We need the bracket that holds a felt pen upright behind a small drawing robot. The datum is the face of a screw boss inside the tail: x sideways, y rearward, z up, in mm.

One 2.6 screw enters the boss at the origin. The bracket leaves through a notch in the tail wall, 10.4 wide, from y 5 to 12, with its sill at z -0.1. The battery box and upper shell lie above z 7.5, but ahead of y -4 the box has a flange down to z 4.5. The floor is at z -27.5.

The pen's axis is at y 20.5. The pen sits in a sleeve that must slide up 4.4 without turning. The sleeve is 13.0 across at z 1.5 and tapers 0.6° a side, both down to z -16.5 and up to z 7. Its tab, 6.2 wide and 1.5 thick, points 14 toward the screw and rests at z 1.5. A child may push down on the pen with 10 N. Yearly need: 100,000.

The push decides the shape. 10 N at 20.5 mm from the screw is 205 N mm. A flat tongue 10 wide and 1.5 thick would see 205 / 3.75 = 55 MPa, more than ABS bears. Two ribs, 1.5 thick and up to 6.9 high, turn it into a channel and bring that down to about 7 MPa. The tongue stays 1.5 thick, because the sleeve's tab rests on it at z 1.5.

The guide is a tube 16 across and 22.7 long. Its bore runs from 12.9 at the bottom to 13.4 at the top. It follows the sleeve's taper, which leaves 0.25 of play at rest and lets the pen tilt by about 0.8°. The taper is also the draft of the mould's core pin.

Above the tongue the guide's front is open between the ribs. The tab slides there and cannot turn. The guide ends at z 7.2 and the ribs at 6.9, both below the battery box's underside.

It is one ABS injection moulding.

The model, in CadQuery:

```python
"""Pen holder. The guide in which the pen's sleeve floats, on a ribbed tongue; the origin lies under its screw."""

import math
import cadquery as cq

WALL = 1.5
DRAFT, CORE_DRAFT = 1.0, 0.6
PLAY = 0.25  # running fits, on the diameter
CLEAR_D = 2.9
RIB_DRAFT = 0.5
AXLE = (0, 35)
PEN_Y, PEN_SCREW_Y, PEN_Z, PEN_TONGUE_HALF = 53.5, 33, 27.5, 5
PEN_SLEEVE_D = 13
PEN_GUIDE_D = 16
PEN_DROP = 15.5


def tan(degrees):
    return math.tan(math.radians(degrees))


def turned(corners, y):
    """The outline (radius, z) revolved about the upright axis at y."""
    return cq.Workplane("XZ", origin=(0, y, 0)).polyline(corners).close().revolve(360, (0, 0, 0), (0, 1, 0))


def pin_eye(d, mouth, end, y):
    """A cored bore that narrows to d at its end, with its lead-in."""
    way, r = math.copysign(1, end - mouth), d / 2 + abs(end - mouth) * tan(CORE_DRAFT)
    return turned([(0, mouth - way), (r + 0.5, mouth - way), (r + 0.5, mouth), (r - 0.6 * tan(CORE_DRAFT), mouth + 0.6 * way), (d / 2, end), (0, end)], y)


y, top, inner = PEN_Y - PEN_SCREW_Y, AXLE[1] - PEN_Z - 0.3, PEN_TONGUE_HALF - 0.1 - WALL

tongue = (
    cq.Workplane("XY", origin=(0, (y - 3 - 3.4) / 2, 0))
    .placeSketch(cq.Sketch().rect(2 * PEN_TONGUE_HALF, y - 3 + 3.4).vertices().fillet(1))
    .extrude(WALL, taper=DRAFT)
)
rib_x, rib_y = inner + WALL / 2, (y - 3 - 2) / 2
ribs = (
    cq.Workplane("XY")
    .pushPoints([(-rib_x, rib_y), (rib_x, rib_y)])
    .rect(WALL, y - 3 + 2)
    .extrude(top - 0.3, taper=DRAFT)
)
guide_r = PEN_GUIDE_D / 2
guide = turned(
    [
        (0, -PEN_DROP),
        (guide_r - PEN_DROP * tan(RIB_DRAFT), -PEN_DROP),
        (guide_r, 0),
        (guide_r - top * tan(CORE_DRAFT), top),
        (0, top),
    ],
    y,
)
bore = pin_eye(PEN_SLEEVE_D + PLAY - 2 * (PEN_DROP + WALL) * tan(CORE_DRAFT), top, -PEN_DROP, y)
ear_hole = cq.Workplane("XY").workplane(offset=-1).circle(CLEAR_D / 2).extrude(4)

# the opening between the ribs, wider toward the top
width, depth = 2 * (inner + 0.05), guide_r + 1
spread = 2 * (top - WALL) * tan(DRAFT)
opening = (
    cq.Workplane("XY", origin=(0, y - depth / 2, WALL))
    .rect(width, depth)
    .workplane(offset=top - WALL)
    .rect(width + spread, depth + spread)
    .loft(ruled=True)
)

result = tongue.union(ribs).union(guide).cut(bore).cut(ear_hole).cut(opening)
```
